An access hatch in the side of a field robot covers its motor electronics. It needs a seal that survives repeated opening.

- Datum: the centre of the opening.
- Opening in the 3 mm steel side plate: 250 × 84 mm, with corners of 12 mm radius.
- Hatch: flat 3 mm aluminium plate, 284 × 118 mm, with corners of 8 mm radius.
- Eight M4 screws pass through the joint, at ±44.5 and ±133.5 mm along and ±50.5 mm up and down. Their threads are cut right through the side plate, and they are set with medium thread locker.
- With the screws set, hatch and side plate stand 2 mm apart. Only the seal lies between them; there are no spacers.
- Dew, dust and spray from wet grass; no standing water or pressure.
- Both faces are powder coated and may be slightly uneven.
- Needed: 40 a year.

Spray without pressure needs a soft, continuous ring rather than a hard seal. I choose closed-cell foam, because open cells would soak up water and hold it against the coating.

The sheet is 3 mm thick. In the 2 mm gap it is squeezed by a third, which takes up uneven paint while the thin hatch stays flat between its screws. No stop sets that gap, and screws pulled tight would crush the foam and bow the hatch. With the hatch lying on the foam, each screw is therefore turned only 1.4 turns after its head meets the hatch, which is 1 mm at 0.7 mm pitch, a little at a time all round. The thread locker holds it there.

The ring covers the full overlap between hatch and side plate, 17 mm wide. The screws run through the middle of it in 4.5 mm holes, which leaves about 6 mm of foam on either side of each hole. Water at a screw still has foam between it and the opening, but the foam can't keep it out of the thread, which leads through the side plate to the electronics. The thread locker has to seal that way, so the threads are cleaned and given fresh locker each time the hatch is closed.

It is laser cut in one piece, so there are no joints at the corners to leak. At 40 a year a punching die would not pay.

CAD program (OpenSCAD, mm):

```openscad
// Hatch gasket.

$fn = 96;

GASKET = 3;
HATCH_WINDOW = [250, 84];
HATCH_LAP = 17;
HATCH_SCREWS = [
    for (k = [-3, -1, 1, 3], s = [1, -1])
        [k * (HATCH_WINDOW[0] + HATCH_LAP) / 6, s * (HATCH_WINDOW[1] + HATCH_LAP) / 2]
];
CLEAR_4 = 4.5;
eps = 0.01;


module rod(d, z0, z1, spots = [[0, 0]]) {
    for (p = spots)
        translate([p[0], p[1], z0])
            cylinder(d = d, h = z1 - z0);
}

module block(size, z0, z1, r) {
    translate([0, 0, z0])
        linear_extrude(height = z1 - z0)
            offset(r = r)
                square([size[0] - 2 * r, size[1] - 2 * r], center = true);
}

module hatch_blank(thickness) {
    difference() {
        block([for (v = HATCH_WINDOW) v + 2 * HATCH_LAP], 0, thickness, r = 8);
        rod(CLEAR_4, -eps, thickness + eps, HATCH_SCREWS);
    }
}


difference() {
    hatch_blank(GASKET);
    block(HATCH_WINDOW, -eps, GASKET + eps, r = 12);
}
```
